Inside the tail of a small stepper motor, four supply leads must be joined to four winding pins. Datum: the shaft's axis, seen from the tail, with the leads on the left.

- Pins: 0.6 mm, 9.9 mm from the axis, at 45° (B+), 90° (A+), 270° (A-) and 315° (B-)
- Leads: AWG 26, joined on the same radius, left side, at heights 5.5 (B+), 1.1 (A+), -3.3 (B-) and -5.5 mm (A-), each to the pin of the same name
- It rests on a collar of the coil former, 16.8 to 18.6 mm across
- Bearing hub in the middle: 16 mm
- Housing: 25.5 mm bore; its end wall is 2.1 mm above the collar
- Solder joints stand 0.5 mm high on the tail side
- The lead grommet's lip reaches to 11.85 mm left of the axis
- 24 V, 1.0 A a phase

The free space is a ring, so the board is one: FR4, routed to 24.6 mm outside and 16.8 mm inside. It clears the housing by 0.45 mm and the hub by 0.4 mm, and its inner edge lies on the collar.

At 0.8 mm thick, it leaves 2.1 - 0.8 = 1.3 mm to the end wall. The joints take 0.5 mm of that, so 0.8 mm of air remains.

A full circle would hit the grommet's lip. The left side is therefore cut flat at 11.5 mm from the axis, 0.35 mm short of it.

All eight holes are 0.8 mm, easy to fit over a 0.6 mm pin or a stripped AWG 26 end. On the 9.9 mm radius they keep 1.1 mm to the bore and at least 1.2 mm to the outer edges, enough for a soldering pad.

Bare FR4 would join none of the four leads to its pin. Each hole therefore has a 1.4 mm pad round it, and a 0.3 mm track runs from each lead to its pin, all on the tail side, in 35 µm copper with solder mask over the tracks. Such a track warms by about 10 °C at 1.0 A.

So that no tracks cross, A+ passes outside the B+ lead's hole, and B+ passes inside the A+ pin's hole. There the 1.1 mm to the bore is just enough: 0.3 mm of pad, a 0.2 mm gap, the 0.3 mm track and 0.3 mm to the edge. B- passes outside both A- holes, and A- runs on the inside.

The part in build123d (millimetres):

```python
"""Lead board with its copper. Joins the four leads to the winding's pins"""

import math
from build123d import *

LEAD_PITCH = 2.2
LEAD_HOLES = 6
BOARD_D, BOARD_BORE, BOARD_T, BOARD_FLAT = 24.6, 16.8, 0.8, 11.5
PAD_R = 9.9
PAD_HOLE_D = 0.8
LEAD_OUTLETS = {"B+": 0, "A+": 2, "B-": 4, "A-": 5}  # the grommet's holes, from the top
PIN_ANGLES = {"B+": 45, "A+": 90, "B-": 315, "A-": 270}
LEAD_HEIGHTS = {lead: ((LEAD_HOLES - 1) / 2 - k) * LEAD_PITCH for lead, k in LEAD_OUTLETS.items()}
LEAD_PADS = {lead: (-math.sqrt(PAD_R**2 - h**2), h) for lead, h in LEAD_HEIGHTS.items()}
PIN_PADS = {lead: (PAD_R * math.cos(math.radians(a)), PAD_R * math.sin(math.radians(a))) for lead, a in PIN_ANGLES.items()}

# Copper on the tail side, with solder mask over the tracks only
PAD_D, TRACK_W, COPPER_GAP, COPPER_T = 1.4, 0.3, 0.2, 0.035
LANE = PAD_D / 2 + COPPER_GAP + TRACK_W / 2  # from the holes' radius to a track that passes them
TRACK_RS = {"B+": PAD_R - LANE, "A+": PAD_R + LANE, "B-": PAD_R + LANE, "A-": PAD_R - LANE}
LEAD_ANGLES = {lead: math.degrees(math.atan2(y, x)) % 360 for lead, (x, y) in LEAD_PADS.items()}

with BuildPart() as board:
    with BuildSketch():
        Circle(BOARD_D / 2)
        Circle(BOARD_BORE / 2, mode=Mode.SUBTRACT)
        with Locations((-BOARD_FLAT, 0)):
            Rectangle(BOARD_D, BOARD_D, align=(Align.MAX, Align.CENTER), mode=Mode.SUBTRACT)
        with Locations(*LEAD_PADS.values(), *PIN_PADS.values()):
            Circle(PAD_HOLE_D / 2, mode=Mode.SUBTRACT)
    extrude(amount=BOARD_T)
    with BuildSketch(Plane.XY.offset(BOARD_T)):
        for lead, r in TRACK_RS.items():
            start, end = sorted((LEAD_ANGLES[lead], PIN_ANGLES[lead]))
            with BuildLine():
                inner = CenterArc((0, 0), r - TRACK_W / 2, start, end - start)
                outer = CenterArc((0, 0), r + TRACK_W / 2, start, end - start)
                Line(inner @ 0, outer @ 0)
                Line(inner @ 1, outer @ 1)
            make_face()
            # A short, wider neck joins each end of the track to its pad
            with PolarLocations((r + PAD_R) / 2, 2, start, end - start, endpoint=True):
                Rectangle(LANE, 2 * TRACK_W)
        with Locations(*LEAD_PADS.values(), *PIN_PADS.values()):
            Circle(PAD_D / 2)
            Circle(PAD_HOLE_D / 2, mode=Mode.SUBTRACT)
    extrude(amount=COPPER_T)

result = board.part
```
